A wafer robot's arm turns on a fixed post on the roof of its head. The post holds the shoulder shaft's bearings and a fixed toothed pulley. As the arm swings, the belt must turn a 17-tooth pulley at the elbow twice as far, relative to the link.

Heights are from the roof's top.
- **Roof:** 5 mm thick, with a 23 mm hole and four 3.4 mm holes on a 15 mm radius.
- **Bearings:** two, 10 × 19 × 5, with outer faces at +17 and -18. A wave washer, 1 mm high when fitted, presses the lower one down.
- **Belt:** round-tooth, 3 mm pitch, 6 mm wide, middle at +13.5; its back is 0.8 mm outside the pitch line.
- **Turning round the post:** the link, with a 37 mm hole up to +7.5 and 39 mm above; the shaft's flange from +17.5.

If the pad is caught, 63 N acts 271 mm from the axis. 300 posts a year.

Twice 17 gives 34 teeth. Pulley and bearing seats are one piece, turned from 6061, so the belt runs true to the shaft. Hard anodising protects the teeth. They are milled, since a hob would run into the flange below them.

- **Flange, 36 mm across and 10 high:** it clears the link's hole by 0.5 mm all round. It takes the M3 threads, and its rim stands 1 mm past the belt's back, so the belt can't drop off.
- **Toothed part, 7 mm high:** 0.5 mm more than the belt at each edge.
- **Spigot, 22.96 mm:** it centres the post in the roof and leaves 2 mm of wall round the lower bearing.
- **Seats:** the upper bearing is pressed in; the lower slides, so that the washer can take up the play.

A caught pad tips the post with 63 × 271 = 17,100 N·mm. The bearings, 30 mm apart, take 570 N each. The far pair of screws, 28.6 mm from the flange's edge, takes about 300 N each.

The part in CadQuery (millimetres):

```python
"""Shoulder post."""

import math
import cadquery as cq

SIDES = (-1, 1)
PITCH = {2: 0.4, 2.5: 0.45, 3: 0.5, 4: 0.7, 5: 0.8}
SLIP = 0.04  # comes off a spigot that is put in by hand
SEAT = 0.015  # comes off the bore of a pressed bearing, N7
EDGE = 0.4  # broken edges
WAVE_WASHER = {16: (12.8, 15.6, 0.2, 0.9), 19: (15.3, 18.6, 0.25, 1)}  # bore, outside, sheet and fitted height, by the bearing's outside
POST_D, POST_DROP, POST_FLANGE, POST_FLANGE_H, POST_SCREW_R = 23, 18, 36, 10, 15
POST_BORE = 16
BOLT_ANGLES = (45, 135, 225, 315)
SHOULDER_BEARING = (10, 19, 5)
POST_SLIDE = SHOULDER_BEARING[2] + WAVE_WASHER[SHOULDER_BEARING[1]][3]
BELT_PITCH = 3
BELT_LAND = 0.38
BELT_TOOTH, GROOVE_PLAY = (0.85, 1.15, 15), 0.005  # crown radius, height, flank angle; the pulleys' grooves have the same form, without backlash
FIXED_TEETH = 34
PULLEY_FACE = 7
POST_H = POST_FLANGE_H + PULLEY_FACE


def polar(radius, angle):
    return radius * math.cos(math.radians(angle)), radius * math.sin(math.radians(angle))


def turned(*steps):
    """A turned shape, from the (diameter, height) corners of its half section."""
    points = [(d / 2, z) for d, z in steps]
    return cq.Workplane("XZ").polyline(points).close().revolve(360, (0, 0, 0), (0, 1, 0))


def tap(points, m, depth):
    """Cutters for blind threads going up from z = 0, drilled three pitches deeper."""
    core, deep = m - PITCH[m], depth + 3 * PITCH[m]
    cutter = turned((0, 0), (m, 0), (m, depth), (core, depth), (core, deep), (0, deep + 0.3 * core)).val()
    return cq.Workplane("XY").pushPoints(points).eachpoint(lambda loc: cutter.moved(loc))


def pulley_radius(teeth):
    return teeth * BELT_PITCH / (2 * math.pi)


def tooth_form(play=0, foot=0):
    """Foot, end of the flank and crown of half a belt tooth, each across the tooth and in from the belt's land."""
    radius, height, angle = BELT_TOOTH
    across, deeper = polar(radius + play, angle)
    depth = height - radius + deeper
    return (across + (depth - foot) * math.tan(math.radians(angle)), foot), (across, depth), (0, height + play)


def pulley(teeth, z, face):
    tips = pulley_radius(teeth) - BELT_LAND
    right, left = [[(-depth, s * across) for across, depth in tooth_form(GROOVE_PLAY, -BELT_LAND)] for s in SIDES]
    gap = (
        cq.Workplane("XY")
        .moveTo(*right[1])
        .lineTo(*right[0])
        .lineTo(*left[0])
        .lineTo(*left[1])
        .threePointArc(left[2], right[1])
        .close()
        .extrude(face)
        .val()
    )
    gaps = cq.Workplane("XY").polarArray(tips, 0, 360, teeth).eachpoint(lambda loc: gap.moved(loc))
    return (
        cq.Workplane("XY")
        .circle(tips)
        .extrude(face)
        .cut(gaps)
        .edges("|Z")
        .filter(lambda e: math.hypot(e.Center().x, e.Center().y) > tips - 0.01)
        .fillet(0.2)
        .translate((0, 0, z))
    )


POST_SCREWS = [polar(POST_SCREW_R, angle) for angle in BOLT_ANGLES]

_, seat, width = SHOULDER_BEARING
d = POST_D - SLIP
pressed = seat - SEAT

post = turned(
    (0, -POST_DROP),
    (d - 1, -POST_DROP),
    (d, 0.5 - POST_DROP),
    (d, 0),
    (POST_FLANGE, 0),
    (POST_FLANGE, POST_FLANGE_H),
    (0, POST_FLANGE_H),
).union(pulley(FIXED_TEETH, POST_FLANGE_H, PULLEY_FACE))

# the bore, with a bearing seat and its lead-in at each end
post = post.cut(
    turned(
        (0, -POST_DROP),
        (seat + 2 * EDGE, -POST_DROP),
        (seat, EDGE - POST_DROP),
        (seat, POST_SLIDE - POST_DROP),
        (POST_BORE, POST_SLIDE - POST_DROP),
        (POST_BORE, POST_H - width),
        (pressed, POST_H - width),
        (pressed, POST_H - EDGE),
        (pressed + 2 * EDGE, POST_H),
        (0, POST_H),
    )
)

post = post.cut(tap(POST_SCREWS, 3, 6))

result = post
```
